The last tilting link of a small robot wrist works between two cheeks 78 mm apart and turns ±120°. With the datum where tilt and tool axes cross, its left side takes a driving wheel: a 50 mm spigot 3 mm deep, six M6 screws and two 6 mm dowels on a 36 mm circle, at up to 100 N m. Its right side grips a steel journal of 50.01 mm, which enters to 25 mm from the centre and must stay tight at 60 °C. Inside are two mitre gears up to 46 mm across and a 22 x 6 mm bearing, 20 mm left of centre. The tool side has a 47 mm bearing 30 to 44 mm out, and a 70 mm roller bearing seated 59 mm out on six M3 screws on a 57 mm circle. Keep it light; it holds grease. 40 a year.

Bores on three sides must line up with two axes that cross, and there are only 40 a year, so I mill it from a 6061-T6 block. No pattern is needed, and the walls are sound for sealing.

- **Body:** 74 mm wide, 2 mm clear of each cheek. The back is rounded to a 37 mm radius about the tilt axis, so it turns in its own space.
- **Right bore:** 49.91 mm, for 0.10 mm of interference. Aluminium outgrows steel by about 0.02 mm from 20 to 60 °C, so most of the grip remains. The same bore runs on past the centre as room for the gears, and ends in the small bearing's seat.
- **Left side:** if the dowels take all the torque, each sees 100 / 0.036 = 2.8 kN, or 58 MPa over 6 x 8 mm.
- **Nose:** a 47 mm bore, and a 70 mm recess 3 mm deep that centres the roller bearing.

A plug hole underneath lets grease in.

The part in OpenSCAD (millimetres):

```openscad
// Tilt housing.

$fn = 192;
eps = 0.01;

MARK_D = 4;  // zero marks
MARK_DEPTH = 2;
TILT_HALF = 37;
TILT_FRONT = 59;
TILT_PILOT = 3;
SLIP = 0.015;
// bearings: [bore, outside diameter, width]
B6910 = [50, 72, 12];
B6900 = [10, 22, 6];
B6303 = [17, 47, 14];
FIT = 0.04;
K5 = 0.01;
ALLOY_PRESS = 0.09;  // the right bore is so far under 50; the steel journal is 0.01 over, so they interfere by 0.10. The aluminium grows away from the steel when warm
TILT_SCREWS = 36;
ROLLER_OUTER_PCD = 57;
STEADY_Y = 20;
BODY_FRONT = 42;
NOSE_D = 73;

module circle_of(pcd, count, start = 0) {
    for (k = [0 : count - 1])
        rotate([0, 0, start + 360 * k / count])
            translate([pcd / 2, 0, 0])
                children();
}

// A hole that goes down the z axis, and so far up it.
module hole(d, depth, above = eps) {
    translate([0, 0, -depth])
        cylinder(d = d, h = depth + above);
}

// A bore with a lead-in at its mouth.
module seat(d, depth, lead = 0.5) {
    rotate_extrude()
        polygon([
            [0, -depth], [d / 2, -depth], [d / 2, -lead],
            [d / 2 + lead, 0], [d / 2 + lead, eps], [0, eps]
        ]);
}

// A drilled dot. The two of an axis stand in line at its zero.
module zero_mark() {
    point = MARK_D / 2 / tan(59);
    rotate_extrude()
        polygon([
            [0, -MARK_DEPTH - point], [MARK_D / 2, -MARK_DEPTH],
            [MARK_D / 2, 3], [0, 3]
        ]);
}

// Places whose z axis points along -y, +y and +x.
module right(y) {
    translate([0, y, 0]) rotate([90, 0, 0]) children();
}

module left(y) {
    translate([0, y, 0]) rotate([-90, 0, 0]) children();
}

module nose(x = TILT_FRONT) {
    translate([x, 0, 0]) rotate([90, 0, 90]) children();
}

module body() {
    right(TILT_HALF)
        linear_extrude(2 * TILT_HALF) {
            circle(TILT_HALF);
            translate([0, -TILT_HALF])
                square([BODY_FRONT, 2 * TILT_HALF]);
        }
    nose(BODY_FRONT - 1)
        cylinder(d = NOSE_D, h = TILT_FRONT + TILT_PILOT - BODY_FRONT + 1);
}

module tilt_housing() {
    difference() {
        body();

        right(-TILT_HALF) seat(B6910[0] - ALLOY_PRESS, TILT_HALF + STEADY_Y);
        right(STEADY_Y) seat(B6900[1] + SLIP, B6900[2] + 1.5);
        left(TILT_HALF) seat(B6910[0] + K5 + 0.02, 3);

        // tilt screws and dowels
        left(TILT_HALF - 3) {
            circle_of(TILT_SCREWS, 6, 30) hole(6, 15);
            circle_of(TILT_SCREWS, 2) hole(6, 8);
        }

        nose() {
            hole(70 + FIT, 0, TILT_PILOT + eps);
            seat(B6303[1] + SLIP, TILT_FRONT - 16);
            circle_of(ROLLER_OUTER_PCD, 6) hole(3, 10);
        }

        translate([9, 0, -TILT_HALF])
            rotate([180, 0, 0])
                hole(12, 19);  // M12 x 1.5

        translate([0, 31, TILT_HALF]) zero_mark();
        translate([52, 0, NOSE_D / 2]) zero_mark();
    }
}

tilt_housing();
```
